The upper cupboard of a dresser needs two crosspieces between its sides: one behind the heads of its glazed doors, one low down at the back. One part should do for both.

Datum: the part's centre; x across, y to the rear, z up.

- The sides are 941 apart. Each brings a bolt at z = -16, for a 15 mm cam centred 34 in, and an 8 mm dowel at z = 16, reaching 19 in.
- In front, two door bumpers land on the face y = -9, at x = ±34, z = -25.
- At the back, a 4 mm panel lies on the face y = 9 and is held by 3.5 × 16 screws at x = ±110 and ±330, z = 0.
- Cam holes must not show from the front.
- Height 75 at most.
- People may lift the 14 kg carcass by it.
- 1000 a year.

Both places hide the rear face, so everything that shouldn't be seen goes there: the two cam bores and the four screw pilots. The front rail then has four pilots it doesn't use, which costs less than keeping a second part.

It is planed pine, 65 × 18, set on edge. Lifted in the middle with 140 N, it sees 140 × 941 / 4 / 12,675 = 2.6 N/mm², which is low for pine. The height also leaves room for bolt and dowel one above the other, 32 apart, so the rail can't twist at its ends.

The cam bores are 13.5 deep and leave 4.5 in front. The screw pilots are 13 deep. The dowel holes are 20 deep, 1 more than the dowel needs. Grey lacquer matches the cupboard.

CAD program (FreeCAD, mm):

```python
"""Hutch rail."""

import FreeCAD as App
import Part
from FreeCAD import Vector

WIDTH = 977
T = 18  # boards and fronts
FRAME_W = 65  # posts, rails and stiles
INNER = WIDTH - 2 * T
PLY = 4
BACK_SCREW_X = (-330, -110, 110, 330)
PITCH = 32
CAM_D = 15
CAM_BORE = 13.5
CAM_B = 34
DOWEL_D = 8
EDGE_HOLE = 20
SCREWS = {"Back screw": ("TAPPING", 3.5, 16)}
PILOT = {3.5: 2.3}
HANDS = -1, 1

FRONT = T / 2  # the face toward +y


def pilots(board, points, screw, through):
    """Pilot holes for a screw whose head stands so far above the face."""
    _, d, length = SCREWS[screw]
    depth = round(length - through + 1)
    return board.cut([
        Part.makeCylinder(PILOT[d] / 2, depth, Vector(x, FRONT, z), Vector(0, -1, 0))
        for x, z in points
    ])


def cam_holes(board, s, z):
    """A cam's bore in the face, and the way for its bolt from the board's end."""
    bore = Part.makeCylinder(
        CAM_D / 2, CAM_BORE, Vector(s * (INNER / 2 - CAM_B), FRONT, z), Vector(0, -1, 0)
    )
    bolt = Part.makeCylinder(
        DOWEL_D / 2, CAM_B - CAM_D / 4, Vector(s * INNER / 2, 0, z), Vector(-s, 0, 0)
    )
    return board.cut(bore).cut(bolt)


def rail():
    """A rail on edge between the sides, with its cams in the face toward +y."""
    strip = Part.makeBox(INNER, T, FRAME_W, Vector(-INNER / 2, -T / 2, -FRAME_W / 2))
    for s in HANDS:
        strip = cam_holes(strip, s, -PITCH / 2)
        strip = strip.cut(
            Part.makeCylinder(
                DOWEL_D / 2, EDGE_HOLE, Vector(s * INNER / 2, 0, PITCH / 2), Vector(-s, 0, 0)
            )
        )
    return strip


result = pilots(rail(), [(x, 0) for x in BACK_SCREW_X], "Back screw", PLY)  # used in the rear rail only
Part.show(result)
```
